Four belt clamps in each robot hold the two ends of an open toothed belt, and each needs a plate that keeps the teeth in their grooves. Measure from the lower left corner of the clamp's 41 mm long heel. The heel's face is 5.7 high. The belt, 9 wide, lies from z = 6 to 15, and its back stands 0.15 proud of the heel. Grooves run from x = 2.5 to 38.5. Two M3 screws come through the heel from behind at x = 10 and 31, z = 2.9, and stand 2.8 out of it. The moving carriage's face is at z = 15.5. A guide block passes 4.3 in front of the heel, and only 2 mm is free beyond each end of the clamp. The belt pulls with up to 180 N. Build 800 a year.

The grooves take the belt's 180 N; the plate only has to stop the teeth climbing out. It is a flat piece, 41 x 15.1 mm, that covers both belt ends and stays 0.4 mm under the carriage.

Drawn down on the heel, it squeezes the belt's back by 0.15 mm. The heel sets that squeeze, so a fitter can't crush the belt by overtightening.

The screws come from behind, so the plate itself carries the threads. Nuts wouldn't fit: the guide block passes 4.3 mm away, and a 3 mm plate leaves 1.3 mm. Three millimetres also swallows the 2.8 mm of screw, so nothing sticks out. I chose laser-cut 304 stainless, tapped M3 in a jig, since steel threads suit such a short engagement and it needs no plating.

The model, in build123d:

```python
"""Clamp plate. Seen from behind, where the screws come in, the heel's lower left corner is at x = -13, z = 5.5; the heel's face is y = 0."""

from build123d import *

RIGHT = (1, 0, 0)
AFT = (0, 1, 0)
CUT = Mode.SUBTRACT
SLIDER_Z = 21
CLAMP_X = (-13, 28)
CLAMP_LOW = 5.5
CLAMP_PLATE_T = 3
CLAMP_SCREW_XS = (-3, 18)
CLAMP_SCREW_Z = 8.4


def facing(point, out, along=None):
    """A place whose z points out of a face."""
    return Plane(point, x_dir=along or (AFT if abs(Vector(out).X) > 0.9 else RIGHT), z_dir=out).location


def patch(x, y, radius=0, mode=Mode.ADD):
    """A rectangle of a sketch between the given limits."""
    with Locations((sum(x) / 2, sum(y) / 2)):
        if radius:
            RectangleRounded(abs(x[1] - x[0]), abs(y[1] - y[0]), radius, mode=mode)
        else:
            Rectangle(abs(x[1] - x[0]), abs(y[1] - y[0]), mode=mode)


def drilled(points, out, d, deep):
    with Locations(*[facing(p, out) for p in points]):
        Cylinder(d / 2, deep, align=(Align.CENTER, Align.CENTER, Align.MAX), mode=CUT)


with BuildPart() as plate:
    with BuildSketch(Plane.XZ):
        patch(CLAMP_X, (CLAMP_LOW, SLIDER_Z - 0.4), 1)
    extrude(amount=-CLAMP_PLATE_T)
    drilled([(x, CLAMP_PLATE_T, CLAMP_SCREW_Z) for x in CLAMP_SCREW_XS], AFT, 3, CLAMP_PLATE_T)

result = plate.part
```
